The end piece of a thin copper line, through which a pressure gauge gets its gas. Datum: its sealing face, with the line coming from behind.

- Sealing: a flat copper gasket, 8 mm outside and 4.2 mm inside, is squeezed between this face and the gauge's stem.
- A swivel nut pulls it forward. The nut has 8.8 mm of room inside, and a back wall 3 mm thick with a 6.2 mm hole, whose inner side lies 4 mm behind the datum.
- The nut must turn freely while this piece stands still.
- Line: copper tube, 3 mm outside, brazed in from behind, 4 mm deep.
- Helium at up to 2.8 MPa; the gauge needs almost no flow.
- 1,200 a year.

It is a small stepped pin, turned from round brass bar, which brazes well to the copper line.

The front is a collar 8.4 mm across and 4 mm high. It covers the 8 mm gasket fully, and passes into the nut's 8.8 mm core with 0.2 mm a side. Its rear shoulder is what the nut pulls on.

Behind it a 6 mm neck runs through the nut's 6.2 mm hole, so the nut turns without dragging the line round. The whole piece is 12 mm long. Of the neck's 8 mm, 3 lie in the nut's wall and 5 stand out behind, where the torch can reach.

The line enters a 3.1 mm socket, 4 mm deep, with a small lead-in. From there a 1.5 mm hole goes on to the sealing face. That is ample for a gauge, and leaves a broad flat ring for the gasket.

The part in FreeCAD (millimetres):

```python
"""Gauge nipple. Brazed on the gauge line; its sealing face is on z = 0."""

import FreeCAD as App
import Part
from FreeCAD import Vector

Z = Vector(0, 0, 1)
LEAD = 0.5  # lead-in of bores and spigots
CAPILLARY = dict(socket=3.1, deep=4, way=1.5)
GAUGE_NIPPLE = dict(d=8.4, collar=4, neck=6, long=12)


def rod(d, z0, z1):
    """Round steps along z."""
    return Part.makeCylinder(d / 2, z1 - z0, Vector(0, 0, z0))


def socket(tube, point, way, depth):
    """A brazing socket for the tube, and the passage behind it."""
    r = tube["socket"] / 2
    bore = Part.makeCylinder(r, tube["deep"], point, way)
    passage = Part.makeCylinder(tube["way"] / 2, depth, point, way)
    lead_in = Part.makeCone(r + LEAD, r, LEAD, point, way)
    return [bore, passage, lead_in]


n = GAUGE_NIPPLE
part = rod(n["d"], -n["collar"], 0).fuse(rod(n["neck"], -n["long"], 0)).removeSplitter()
for tool in socket(CAPILLARY, Vector(0, 0, -n["long"]), Z, n["long"]):
    part = part.cut(tool)

result = part.removeSplitter()
Part.show(result)
```
